Helium expanding in a cryopump's cold head must cool its radiation shield to about 77 K. Design the piece that passes the heat across and joins the two steel cylinders.

Heights are from the face that meets the shield. The shield has a 56 mm hole and six 4.5 mm holes on a 79 mm circle, and brings up to 12.6 W. The upper cylinder, 62 mm outside, ends at 36 mm; the lower, 28 mm outside, at 10 mm. Both have 1 mm walls and are honed after joining.

A 59.6 mm displacer comes down to 13 mm, with gas ports at 35 mm. A smaller one with a 26 mm seal passes through from above. Two sensor leads must cross the shield joint and be cooled.

The whole cold finger is lowered through a 90 mm opening. Helium reaches 26 bar, with a factor of two on yield; vacuum outside. 400 a year.

Heat must pass from gas to shield with little temperature drop, so the station is OFHC copper, turned in one piece. Its flange is 88 mm across and clears the 90 mm opening by 1 mm all round.

The floor is at 12 mm, 1 mm below the displacer. Above it lies 24 mm of bare copper bore, 60.2 mm across. Gas from the ports sweeps it through a 0.3 mm gap, and the hone runs out there.

The cylinders are furnace brazed into sockets 0.1 mm wider than themselves. Brazing softens copper, so the hub wall is 4.9 mm, which gives 2.6 MPa × 60.2 / (2 × 4.9) = 16 MPa. The joined finger needs a proof test.

Six M4 threads go right through the flange outside the hub, so they trap no gas. A groove 4 mm wide and 2 mm deep leads the wires past the shield against cold copper. A chamfer on the floor eases the smaller seal in.

The part in CadQuery (millimetres):

```python
"""First station."""

from math import cos, radians, sin
import cadquery as cq

LEAD_IN = 1
WELD_GAP = 0.2
BRAZE_GAP = 0.1
BORE_1, BORE_2, TUBE_WALL = 60, 26, 1
STATION_1_D = 88
STATION_1_T = 10
STATION_1_HUB = 70
STATION_1_FLOOR = 12
SWEPT_H, HONE_RELIEF, TUBE_SOCKET = 24, 0.2, 8  # bare copper below the upper tube: the gas sweeps it, and the hone runs out in it
STATION_1_H = STATION_1_FLOOR + SWEPT_H + TUBE_SOCKET
STATION_1_PCD = 79
WIRE_A, WIRE_R, WIRE_W, WIRE_H = -30, 20, 4, 2  # a groove takes the sensor leads past the shield and cools them


def polar(r, angle):
    return (r * cos(radians(angle)), r * sin(radians(angle)))


def disc(d, z0, z1):
    return cq.Workplane("XY", origin=(0, 0, z0)).circle(d / 2).extrude(z1 - z0)


def rim(d, z):
    """Picks the round edge about z at this diameter and height."""
    return lambda e: (e.geomType() == "CIRCLE" and abs(2 * e.radius() - d) < 0.001
                      and (e.Center() - cq.Vector(0, 0, z)).Length < 0.001)


groove = (
    cq.Workplane("XY")
    .pushPoints([polar(STATION_1_D / 2, WIRE_A)])
    .slot2D(2 * (STATION_1_D / 2 - WIRE_R) + WIRE_W, WIRE_W, WIRE_A)
    .extrude(WIRE_H)
)

result = (
    disc(STATION_1_D, 0, STATION_1_T)
    .union(disc(STATION_1_HUB, STATION_1_T, STATION_1_H))
    .cut(disc(BORE_2 + 2 * TUBE_WALL + BRAZE_GAP, 0, STATION_1_T))
    .cut(disc(BORE_2 + WELD_GAP, 0, STATION_1_FLOOR))
    .cut(disc(BORE_1 + HONE_RELIEF, STATION_1_FLOOR, STATION_1_H))
    .cut(disc(BORE_1 + 2 * TUBE_WALL + BRAZE_GAP, STATION_1_H - TUBE_SOCKET, STATION_1_H))
    .edges().filter(rim(BORE_2 + WELD_GAP, STATION_1_FLOOR)).chamfer(LEAD_IN)
    .edges().filter(rim(STATION_1_HUB, STATION_1_H)).chamfer(LEAD_IN)
    .cut(cq.Workplane("XY").polarArray(STATION_1_PCD / 2, 0, 360, 6).circle(4 / 2).extrude(STATION_1_T))
    .cut(groove)
)
```
